This plate hangs a camera gimbal under a drone's nose. Datum: the yaw axis, x to the drone's left, y to the rear, in mm.

- Four rubber mounts at (±20, ±13), with necks 4.5 across and 1.9 long.
- Yaw motor below, 23 across: three M2 screws from above at R 7, at 30°, 150° and 270°. Leads pass on the axis and at (-15.5, 5), in 5.3 bushes.
- Controller board above: M2 screws from above on a 20 square.
- Two fixed safety pins, 4 across with 9 heads below, at (±19.5, -4). They may touch only if a mount fails.
- A 4.2 pin on the turning link, at R 14.5 and 0° when looking ahead, must be stopped at ±95°.

The gimbal pulls 5 N at 3.5 g; the stop takes 2 N. Build rate: 300 a year.

The rubber mounts' necks ask for 1.9 mm, and 5 N asks for little more, so the plate is cut by laser from 1.9 mm 5052 sheet and anodised. It stays flat.

At 50 × 38 mm with 4 mm corners it leaves 2.75 mm of metal beside the mounts' holes and 2 mm beside the safety pins'.

The safety holes are 7 mm: the 4 mm pins have 1.5 mm of play all round, and their 9 mm heads still can't pull through.

The stops are two self-clinching pins of 4.2 mm at R 14.5. Two such pins touch when their centres are 16.7° apart, so the holes lie at ±111.7° to stop the link at 95°.

The board's four holes are drilled and tapped M2 after cutting. The sheet gives nearly five turns of thread, enough for a light board, and saves four nuts. The motor's holes are 2.2 mm, and both lead holes are 5.5 mm for the bushes.

CAD program (build123d, mm):

```python
"""Yaw plate."""

from math import asin, cos, degrees, radians, sin
from build123d import *

M2_CLEAR = 2.2
LINK_T = 1.9
DAMPER_NECK = 4.5
DAMPER_PITCH = (40, 26)
YAW_PLATE = (50, 38)
DROP_PINS = [(-19.5, -4), (19.5, -4)]
DROP_HOLE = 7
GM_PCD = 14
LINK_PORT = 5.5
YAW_RANGE = (-90, 90)
OVERRUN = 5
STOP_R = 14.5
STOP_D = 4.2
GIMBAL_BOARD_PITCH = 20
YAW_LEAD_PORT = (-15.5, 5)


def turned(points, angle):
    """Points of the plan, turned about the centre."""
    c, s = cos(radians(angle)), sin(radians(angle))
    return [(x * c - y * s, x * s + y * c) for x, y in points]


def square(pitch_x, pitch_y=None):
    return [(x * pitch_x / 2, y * (pitch_y or pitch_x) / 2) for x in (-1, 1) for y in (-1, 1)]


def circle_of(count, diameter, start=0):
    return [turned([(diameter / 2, 0)], start + 360 / count * k)[0] for k in range(count)]


GM_HOLES = circle_of(3, GM_PCD)
DAMPER_HOLES = square(*DAMPER_PITCH)
YAW_STOP = YAW_RANGE[1] + OVERRUN
YAW_STOP_HOLES = [turned([(STOP_R, 0)], s * (YAW_STOP + 2 * degrees(asin(STOP_D / 2 / STOP_R))))[0] for s in (-1, 1)]


def holes(points, diameter):
    """Through holes along z, in the part that is being built."""
    with Locations(*points):
        Hole(diameter / 2)


with BuildPart() as plate:
    with BuildSketch():
        RectangleRounded(*YAW_PLATE, 4)
    extrude(amount=LINK_T)
    holes(DAMPER_HOLES, DAMPER_NECK)
    holes(turned(GM_HOLES, -90), M2_CLEAR)
    holes(square(GIMBAL_BOARD_PITCH), 2)
    holes([(0, 0), YAW_LEAD_PORT], LINK_PORT)
    holes(YAW_STOP_HOLES, STOP_D)
    holes(DROP_PINS, DROP_HOLE)

result = plate.part
```
